Closes the front and flanks of a pallet truck's fork at its tip, under the top plate, guides the fork into the pallet, and holds a sensor that looks ahead.

- Datum: the middle of the fork's front edge, at the top surface.
- The fork's top is 6.35 mm steel plate. It is 141 mm wide until 86 mm from the front, then tapers to 64 mm with rounded corners.
- The fork's side walls end 130 mm from the front. They are 174 mm apart over their outsides and reach 46.4 mm down there.
- Sensor: M18 x 1 barrel with a 24 mm lock nut behind, looking straight forward.
- The fork's top plate should take head-on blows; this part takes glancing ones. The truck can push with 2.7 kN.
- It mustn't hang lower than the side walls' ends.
- Two per truck, 400 a year.

One bent strip does all three jobs, with a cross plate between its legs. Both are laser cut from 4.8 mm S355MC and 40 mm high. The strip is bent twice, then welded under the fork's top. Its lower edge lines up with the side walls.

Its legs start 2 mm from the walls' ends at the full 174 mm width and run in to a 60 mm front. They lie 25 degrees off the fork's line, so a fork that enters off centre slides along the bearer. The front stays 6 mm behind the top plate's edge, which meets a blow first.

A slope of 25 degrees wedges: if the truck can't yield sideways, and friction is left out, its push presses on a leg with 2.7 kN / sin 25° = 6.4 kN. Without the cross plate, a leg 135 mm long, clamped at both ends only, would see about 108 N m on 0.15 cm³, or 710 MPa, and S235 yields at 235 MPa. The weld along the top can't be relied on to save it: the top is only 141 mm wide, so the legs stand out beyond its edge from 93 mm behind the front, and their last 26 mm have no plate above them at all.

So a bent strip alone is too weak, by a factor of three in S235 and of two in S355MC. The cross plate stands between the legs from 95 to 100 mm behind the fork's front edge, and is welded to both legs and to the fork's top. The legs' rear ends are welded to the side walls' ends too, right through and over their full height. Ahead of the plate the top's edge lies outside the legs and meets the bearer first. Behind it only 33 mm of leg is free. Clamped at the wall, but free to turn at the thin plate, it sees at worst 6.4 kN x 33 mm x 0.192 = 41 N m, or about 270 MPa, and S355MC yields at 355 MPa. This steel is made for cold bending, so it takes the bends' inner radius of 5 mm.

The sensor's lead slants back to the fork's outer wall. So the plate has a 20 mm hole 24 mm to either side of its middle, and one part fits both forks. The lead runs through its hole in a rubber bush.

The sensor screws into an M18 x 1 thread in the front, where nearly 48 mm of flat between the bends seats its nut.

CAD program (OpenSCAD, mm):

```openscad
// Fork nose. The origin is the middle of its front face, 6 behind and 26.35 below the brief's datum; y points forward, z up.

$fn = 96;

T5 = 4.76;  // strip and cross plate, S355MC
FORK_W = 174;
TIP_L = 130;
TIP_HALF = 32;
TIP_H = 40;
TIP_INSET = 6;
PLATE_Y = TIP_INSET - 95 - T5 / 2;  // the cross plate's middle
PLATE_HALF = 70;  // half its width, which ends inside the legs
LEAD_HOLE = 20;  // one for each fork, left and right
LEAD_X = 24;

function reversed(points) = [for (i = [len(points) - 1 : -1 : 0]) points[i]];

// The outline whose right half is given from bottom to top.
function both_sides(half) = concat(half, [for (p = reversed(half)) [-p.x, p.y]]);

// The right half of a sheet's face, depth below the outer one, from the leg's foot
// round the bend to the front; r is the bend's outer radius.
function face(foot, corner, r, depth, steps = 24) =
    let (
        lean = atan2(foot.x - corner.x, corner.y - foot.y),
        bend = corner - [r * tan((90 - lean) / 2), r]
    )
    concat(
        [foot - depth * [cos(lean), sin(lean)]],
        [for (i = [0 : steps])
            let (a = lean + (90 - lean) * i / steps)
            bend + (r - depth) * [cos(a), sin(a)]]
    );

// The section of a sheet whose outer face runs from foot to corner and across to the other side; r is the inner radius.
module folded(foot, corner, t, r) {
    polygon(concat(
        both_sides(face(foot, corner, r + t, 0)),
        reversed(both_sides(face(foot, corner, r + t, t)))
    ));
}

// A rod along -Y, back along the fork, from z0 to z1 behind the origin.
module rod(d, z0, z1) {
    rotate([90, 0, 0])
        translate([0, 0, z0])
            cylinder(d = d, h = z1 - z0);
}

difference() {
    union() {
        linear_extrude(height = TIP_H, center = true)
            folded([FORK_W / 2, TIP_INSET + 2 - TIP_L], [TIP_HALF - 2, 0], T5, 5);

        // the cross plate holds the legs apart
        translate([0, PLATE_Y, 0])
            cube([2 * PLATE_HALF, T5, TIP_H], center = true);
    }

    rod(18, -1, 6);

    for (x = [-LEAD_X, LEAD_X])
        translate([x, PLATE_Y, 0])
            rod(LEAD_HOLE, -T5, T5);
}
```
